Two of these stand at the rear corners of a laboratory stand and hold its top plate 150 mm above an identical foot plate, while cameras look in from the front and sides. Measured inward from the two edges at a plate's corner, each plate is 10 mm thick, has a 3 mm corner radius, and takes M3 screws from its outer face at (40, 26), (26, 40) and (8, 8), with 4 mm of thread reaching past it; the leg must stay within 55 mm of both edges. The worst load is a 150 N push down on the top plate at (41, 96), which one leg may have to take alone; twenty legs a year are needed.

The push lands well in front of the leg, so the leg works in bending. An angle section with arms 59 mm long and 27 mm thick sees only about 1 MPa if taken as solid. That allows a sparse filling in printed PETG. The leg is printed lying down, so the layers run along it and the bending does not pull them apart.

The angle is open toward the middle of the stand and reaches only 47 mm in from the edges, which keeps the view clear. A 5 mm flange closes each end and carries two of its three screws' inserts; the third sits in the solid corner. Coves of 8 mm radius join it to the arms, where the bending turns the corner.

Outside the plates the leg runs on as a lip round each corner, with 0.25 mm of play and a chamfered entry. The lip squares the stand before the screws are tightened. The leg is symmetrical about its diagonal, so one shape fits both corners.

CAD program (build123d, mm):

```python
"""Leg. An angle with a flange at each end, and a lip that takes the corner of each plate.

The origin is on the foot plate's upper face, 47 mm in from both edges at its corner; x and y run outward to those edges, and z runs up.
LEG_SCREWS and LEG_FROM count from the plate's centre.
"""

from build123d import *

PLATE_SIZE = 208
PLATE_CORNER = 3
PLATE_THICK = 10
LEG_SCREWS = [(64, 78), (78, 64), (96, 96)]  # in each corner
LEG_FROM, LEG_WIDTH, LEG_WALL, LEG_FLANGE = 57, 59, 27, 5
LEG_HEIGHT = 150
LEG_CORNER, LEG_COVE, LEG_EDGE, LIP_PLAY = 4, 8, 2, 0.25
SCREW_HOLE = 3.4
INSERT_D = 4
INSERT_LENGTH = 4
LEAD_IN = 0.4
UNDER_FACE = (Align.CENTER, Align.CENTER, Align.MAX)
LEG_HOLES = [(x - LEG_FROM, y - LEG_FROM) for x, y in LEG_SCREWS]

hollow, seat = LEG_WIDTH - LEG_WALL, PLATE_SIZE / 2 + LIP_PLAY - LEG_FROM
with BuildPart() as bay:
    with Locations((0, 0, LEG_HEIGHT / 2)):
        Box(2 * hollow, 2 * hollow, LEG_HEIGHT - 2 * LEG_FLANGE)
    fillet(bay.edges(), LEG_COVE)
with BuildPart() as leg:
    with BuildSketch(Plane.XY.offset(-PLATE_THICK)):
        RectangleRounded(LEG_WIDTH, LEG_WIDTH, LEG_CORNER, align=Align.MIN)
    extrude(amount=LEG_HEIGHT + 2 * PLATE_THICK)
    add(bay.part, mode=Mode.SUBTRACT)
    fillet([e for e in leg.edges(Select.LAST) if min(e.center().X, e.center().Y) < LEG_CORNER / 2], LEG_EDGE)
    with BuildSketch(Plane.XY.offset(-PLATE_THICK), Plane.XY.offset(LEG_HEIGHT)):
        RectangleRounded(2 * seat, 2 * seat, PLATE_CORNER)
    extrude(amount=PLATE_THICK, mode=Mode.SUBTRACT)
    for outward in (Plane.XY.offset(LEG_HEIGHT + PLATE_THICK), -Plane.XY.offset(-PLATE_THICK)):
        with BuildSketch(outward):
            RectangleRounded(2 * (seat + LEAD_IN), 2 * (seat + LEAD_IN), PLATE_CORNER + LEAD_IN)
        extrude(amount=-LEAD_IN, taper=45, mode=Mode.SUBTRACT)
    with Locations(*(Pos(x, y, z) * Rot(flip, 0, 0) for x, y in LEG_HOLES for z, flip in ((LEG_HEIGHT, 0), (0, 180)))):
        Cylinder(INSERT_D / 2, INSERT_LENGTH, align=UNDER_FACE, mode=Mode.SUBTRACT)
        Cylinder(SCREW_HOLE / 2, LEG_FLANGE + 1, align=UNDER_FACE, mode=Mode.SUBTRACT)

result = leg.part
```
